- Leads three wires out of a servo's case, keeps dust out and takes the pull and bending of the lead.
- Wires: 1.2 mm across, side by side at 1.27 mm pitch, centred 1.05 mm above the case's lower seam.
- Wall: 1 mm thick, with a notch 4.8 mm wide and 2.1 mm high, open at the seam. A flat plate closes it from below once the lead is in place.
- Inside the wall there is room 7 mm wide, from 0.7 mm below the seam to 2.6 mm above it, and 1.1 mm deep before a circuit board.
- Outside, the servo is passed through a close frame opening, so whatever stands out must give way.
- Vibration, dust, 0 to 40 °C. 3,000 a year.

The notch closes like a clamp, so the grommet can seal against wall and plate by being slightly too big. Its neck is 5 x 2.3 mm in a 4.8 x 2.1 mm notch. The notch squeezes it by 0.2 mm in width, and the closing plate by 0.2 mm in height, onto the wall and onto the wires.

By squeeze alone, the slot would neither hold the wires well enough nor keep all dust out. 0.2 mm on the 1.1 mm of silicone above and below the wires is 18%, or about 0.45 N/mm² at a modulus of 2.5 N/mm²; on 3.7 mm² each side, with friction of 0.5, that grips the lead with only about 2 N, and a harder tug would reach the solder joints. Between the round wires and the flat sides of the slot there are also four gaps of about 0.2 mm² each, which the squeeze narrows but does not close. So the wires are bonded into the slot over its whole 5.9 mm with neutral-cure silicone adhesive, which fills the gaps too. On 67 mm² of wire, even 0.2 N/mm² then holds 13 N. Once the wires are soldered to the board, they are coated and the grommet is slid over them to 0.2 mm from the board's edge. The adhesive cures before all this goes into the case, as its vapour can foul the motor's brushes.

Silicone is soft enough for that squeeze and lets the outer end bend through the frame opening. It is moulded, with a side core for the wires' slot of 3.74 x 1.2 mm.

A flange on each side of the wall, 6.2 x 3 mm and 0.8 mm thick, keeps the grommet in place when the lead is pulled or pushed. The neck is 1.1 mm long for the 1 mm wall, and the inner flange ends 0.2 mm short of the board.

Outside, a boot 3.2 mm long tapers from 5.6 x 2.9 mm to 5 x 2.3 mm. It spreads the wires' bending beyond the wall's edge.

The model, in FreeCAD:

```python
"""Grommet. Its axis is Z, outward from the wall's outer face at z = 0, and lies 1.05 mm above the seam."""

import FreeCAD as App
import Part
from FreeCAD import Vector

WIRE_D, WIRE_PITCH = 1.2, 1.27
NECK_W, NECK_H, NECK_L, NECK_R = 5, 2.3, 1.1, 0.3
FLANGE_W, FLANGE_H, FLANGE_T, FLANGE_R = 6.2, 3, 0.8, 0.6
BOOT_W, BOOT_H, BOOT_L = 5.6, 2.9, 3.2
bored = True


def rounded_box(w, h, t, r, z):
    box = Part.makeBox(w, h, t, Vector(-w / 2, -h / 2, z))
    return box.makeFillet(r, [e for e in box.Edges if e.BoundBox.ZLength > t / 2])


def slot(w, h, z):
    """Wire of a slot along X, w long overall and h wide."""
    r = h / 2
    c = w / 2 - r
    return Part.Wire([
        Part.LineSegment(Vector(-c, -r, z), Vector(c, -r, z)).toShape(),
        Part.Arc(Vector(c, -r, z), Vector(c + r, 0, z), Vector(c, r, z)).toShape(),
        Part.LineSegment(Vector(c, r, z), Vector(-c, r, z)).toShape(),
        Part.Arc(Vector(-c, r, z), Vector(-c - r, 0, z), Vector(-c, -r, z)).toShape(),
    ])


neck = rounded_box(NECK_W, NECK_H, NECK_L, NECK_R, -NECK_L)
flanges = [rounded_box(FLANGE_W, FLANGE_H, FLANGE_T, FLANGE_R, z) for z in (0, -NECK_L - FLANGE_T)]
boot = Part.makeLoft([slot(BOOT_W, BOOT_H, FLANGE_T), slot(NECK_W, NECK_H, FLANGE_T + BOOT_L)], True, True)
grommet = neck.multiFuse(flanges + [boot]).removeSplitter()
if bored:
    # the wires are bonded in with silicone adhesive
    bore = Part.Face(slot(2 * WIRE_PITCH + WIRE_D, WIRE_D, -2 * BOOT_L))
    grommet = grommet.cut(bore.extrude(Vector(0, 0, 4 * BOOT_L)))

result = grommet
Part.show(result)
```
